- Holds a red position lamp behind a window in the left flank of a helicopter's nose, and keeps rain out of the body.
- The skin is 3.5 mm ABS. At the window it is straight up and down and leans 3° outward going up; it widens about 5° going aft, and stays within about 1 mm of a plane. Seen from the side, the window wraps three circles, given aft and up from the first: (0, 0) radius 18, (348, -108) radius 44, (328, -172) radius 38.
- The lens has a flat foot 368 long, tapering from 66 to 26 wide, and stands 30 high. It should finish about level with the skin.
- Under the lens lies a circuit board of 200 by 26, with a 3 mm lead from inside the body. Lens and board are bedded in silicone.
- About 60 mm is free behind the skin.
- Sun, rain, vibration; no load but its own weight.
- 40 a year.

The rim of this part must follow a skin that leans 3° and bows by up to about 1 mm, which is more than a thin glue line takes up, while its floor must give a flat seat. At 40 a year I print it in PA12 powder, which makes the fitted surface without a tool, and paint it grey.

It is a pocket with a 3 mm floor. The floor lies about 26 mm inside the skin at its middle, so a 30 mm lens ends level with the outside there. It is turned 5° to follow the flank and droops 26.5° aft, along the window's length. It stands upright and doesn't share the skin's lean of 3°, so the lens ends about 5 mm proud at its wide end and 3 mm below the skin at its narrow end. That misses the brief's "about level". The floor must lean 3° outward going up, as the skin does, turned about its middle; the lens then ends within about 1 mm of the skin's outside all along.

Round the window runs a solid rim 12 mm wide. Its outer face is the skin's inner surface, set back 0.12 mm for glue, so the bond closes the window against rain with no screws through the flank.

One 8 mm hole through the floor passes the lead. It comes out under the wide end of the lens, just past the end of the board, so the lens and its silicone close it against rain too.

The model, in build123d:

```python
"""Port lamp housing, in the helicopter's axes: x aft, y to starboard, z up from the ground.

The window's first circle lies at x = -1420, z = 1100. The grey shell is the skin.
"""

import math
from functools import cache
from build123d import *

def sin(a):
    return math.sin(math.radians(a))


def cos(a):
    return math.cos(math.radians(a))


def tan(a):
    return math.tan(math.radians(a))


BOND = 0.12  # a glue line
HANG = (Align.CENTER, Align.CENTER, Align.MAX)
SHELL_T = 3.5
BELLY_Z = 635
CHIN, STERN, HULL_LEAN, HULL_TOP = 30, 36, 3, 1440


def chin_z(x):
    return 1165 - (x + 1890) * tan(CHIN)


def stern_z(x):
    return 760 + (x - 1250) * tan(STERN)


HULL = [  # the grey shell: x, keel, half width 1000 above the ground, bilge radius
    (-2005, chin_z(-2005), 112, 30), (-1960, chin_z(-1960), 184, 34), (-1890, chin_z(-1890), 230, 42), (-1750, chin_z(-1750), 270, 58),
    (-1550, chin_z(-1550), 297, 76), (-1370, chin_z(-1370), 316, 86), (-1160, chin_z(-1160), 333, 92), (-980, 662, 350, 115),
    (-780, BELLY_Z, 364, 135), (-400, BELLY_Z, 371, 145), (200, BELLY_Z, 359, 140), (700, BELLY_Z, 346, 130),
    (930, BELLY_Z, 334, 125), (1100, 668, 318, 125), (1250, stern_z(1250), 299, 120), (1350, stern_z(1350), 286, 115),
    (1500, stern_z(1500), 264, 105), (1760, stern_z(1760), 210, 85), (1950, stern_z(1950), 140, 55), (2075, stern_z(2075), 68, 28)]
LAMP_WINDOW = [(-1420, 1100, 18), (-1072, 992, 44), (-1092, 928, 38)]  # x, z, radius of its corners
LAMP_AT, LAMP_YAW, LAMP_DROOP = (-1240, 298, 1012), 5, 26.5


def drill(d, depth):
    """A hole down from each current location."""
    Cylinder(d / 2, depth, align=HANG, mode=Mode.SUBTRACT)


def tangent(a, b):
    """Where the line that runs anticlockwise round two circles (x, y, radius; negative if it passes inside) touches each."""
    way = math.atan2(b[1] - a[1], b[0] - a[0]) - math.acos((a[2] - b[2]) / math.dist(a[:2], b[:2]))
    return [(x + r * math.cos(way), y + r * math.sin(way)) for x, y, r in (a, b)]


def wrapped(circles, grow=0.0, plane=Plane.XY):
    """The outline of a band round circles that are listed anticlockwise."""
    circles = [(x, y, r + grow) for x, y, r in circles]
    runs = [tangent(a, b) for a, b in zip(circles, circles[1:] + circles[:1])]
    with BuildSketch(plane) as figure:
        with BuildLine():
            for (a, b), (c, _) in zip(runs, runs[1:] + runs[:1]):
                Line(a, b)
                TangentArc(b, c, tangent=Vector(b) - Vector(a))
        make_face()
    return figure.sketch


def eased(rows, x):
    """The row at x, on curves that pass through the given rows and never overshoot them."""
    rates = [[(v - u) / (b[0] - a[0]) for u, v in zip(a, b)] for a, b in zip(rows, rows[1:])]
    slopes = [rates[0], *([2 * p * q / (p + q) if p * q > 0 else 0 for p, q in zip(a, b)] for a, b in zip(rates, rates[1:])), rates[-1]]
    k = min(max(sum(r[0] <= x for r in rows) - 1, 0), len(rows) - 2)
    h = rows[k + 1][0] - rows[k][0]
    t = (x - rows[k][0]) / h
    return [(1 + 2 * t) * (1 - t) ** 2 * a + t * (1 - t) ** 2 * h * p + t * t * (3 - 2 * t) * b + t * t * (t - 1) * h * q for a, b, p, q in zip(rows[k], rows[k + 1], slopes[k], slopes[k + 1])]


def hull_section(x, wall=0.0):
    _, keel, half, r = eased(HULL, x)
    _, rise, flare, _ = (v - u for u, v in zip(eased(HULL, x - 0.5), eased(HULL, x + 0.5)))
    keel, half, r = keel + wall * math.hypot(1, rise), half - wall * math.hypot(1, flare), r - wall
    chine, up = Vector(x, half + (keel - 1000) * tan(HULL_LEAN), keel), Vector(0, sin(HULL_LEAN), cos(HULL_LEAN))
    bilge = [chine - Vector(0, r, 0), chine - Vector(0, 0.44 * r, 0), chine + up * 0.44 * r, chine + up * r, chine + up * (HULL_TOP + wall - keel)]
    port = [Vector(p.X, -p.Y, p.Z) for p in bilge[::-1]]
    return Wire([Edge.make_line(port[4], bilge[0]), Edge.make_bezier(*bilge[:4]), Edge.make_line(*bilge[3:]), Edge.make_line(bilge[4], port[0]), Edge.make_line(*port[:2]), Edge.make_bezier(*port[1:])])


@cache
def hull(wall=0.0):
    """The grey shell's body, or the room inside it."""
    (nose, *_), (tail, *_) = HULL[0], HULL[-1]
    stations = [nose + (tail - nose) * (0.55 * k / 45 + 0.45 * (1 - cos(4 * k)) / 2) for k in range(46)]
    flat = [x for x, keel, *_ in HULL if keel == BELLY_Z]
    close = [x + dx for x in (flat[0], flat[-1]) for dx in (-70, -25, 0, 25, 70)]  # where the flat belly ends
    return Solid.make_loft([hull_section(x, wall) for x in sorted(close + [x for x in stations if min(abs(x - c) for c in close) > 40])])


def lamp_plane(side):
    """The floor of a lamp's pocket: x along the lens, z outward."""
    x, y, z = LAMP_AT
    along = Vector(cos(LAMP_YAW) * cos(LAMP_DROOP), side * sin(LAMP_YAW) * cos(LAMP_DROOP), -sin(LAMP_DROOP))
    return Plane((x, side * y, z), along, (-sin(LAMP_YAW), side * cos(LAMP_YAW), 0))


side = -1

floor, outward = lamp_plane(side), (0, side, 0)
with BuildPart() as housing:
    extrude(wrapped(LAMP_WINDOW[::-1], 12, Plane.XZ), 450, dir=outward)
    add(hull(SHELL_T + BOND), mode=Mode.INTERSECT)
    split(bisect_by=floor.offset(-3))
    with BuildPart(mode=Mode.SUBTRACT):
        extrude(wrapped(LAMP_WINDOW[::-1], 0, Plane.XZ), 450, dir=outward)
        split(bisect_by=floor)
    with Locations(floor * Pos(160, 0, 1)):
        drill(8, 6)

result = housing.part
```
